- Clamps a robot's sheet steel deck on top of a lifting post. It is taken out when an eye bolt goes in.
- The post is tapped M12, with more than 20 mm of usable thread, and its end is flat and 25.4 mm across.
- The deck is 1.9 mm thick and lies on that end. Its hole is 18 mm, and may lie up to 3 mm off the post.
- Bumps on the cover: 500 N sideways at each post, to be held by friction.
- The head should stand no more than 4 mm over the deck, and should not invite a standard key.
- Rain, salt air, repeated removal.
- 400 a year.

Common M12 screws have heads too narrow or too tall for this, so it is turned. Stainless 304 survives repeated removal in salt air, where a plated thread would rust.

The head is 30 mm across and 3.8 mm high. With the 18 mm hole 3 mm off centre, it still covers the edge by 3 mm. Two 3.5 mm holes on a 23 mm circle take a pin spanner. They are blind, 2 mm deep, with 1.8 mm of metal under them. They start 9.75 mm from the head's axis: if they went right through, then with the deck's hole more than 0.75 mm off toward one of them, rain would run through to the post's thread.

Holding 500 N by friction of 0.15 asks for 3.3 kN of clamping. The 9.4 mm neck under the head carries that easily: 3,300 / 69 = 48 MPa. The weakest section is the head itself, a plate that rests on the edge of the 18 mm hole while the neck pulls its middle down. At 2.5 mm high it would bend to about 350 MPa beside the neck, and annealed 304 yields at about 205 MPa. So the head is 3.8 mm high, which the 4 mm limit allows; the stress falls with the square of the height, to about 150 MPa.

That neck is 3 mm long, deeper than the deck is thick. The thread therefore ends below the post's mouth, and the head pulls down flat on the deck. The remaining 17 mm are M12 thread, well over one diameter of grip.

The part in CadQuery (millimetres):

```python
"""Post screw. Has 3 of play all round in the deck's hole, which its head covers; it gives way to the eye bolt."""

import cadquery as cq

POST_SCREW = (30, 3.8, 20)  # head, its height, length
SPANNER_HOLE = (3.5, 2)  # diameter, depth; blind, so that no rain runs through to the post's thread

head, height, length = POST_SCREW

shank = (
    cq.Workplane("XY", origin=(0, 0, -length))
    .circle(12 / 2)
    .extrude(length - 3)
    .faces("<Z")
    .edges()
    .chamfer(1)
)
neck = cq.Workplane("XY", origin=(0, 0, -3)).circle(9.4 / 2).extrude(3)

screw = (
    cq.Workplane("XY")
    .circle(head / 2)
    .extrude(height)
    .faces("<Z")
    .edges()
    .chamfer(0.3)
    .faces(">Z")
    .edges()
    .chamfer(1)
    .union(neck)
    .union(shank)
    .faces(">Z")
    .workplane(origin=(0, 0, height))
    .pushPoints([((head - 7) / 2, 0), (-(head - 7) / 2, 0)])
    .hole(*SPANNER_HOLE)
)

result = screw
```
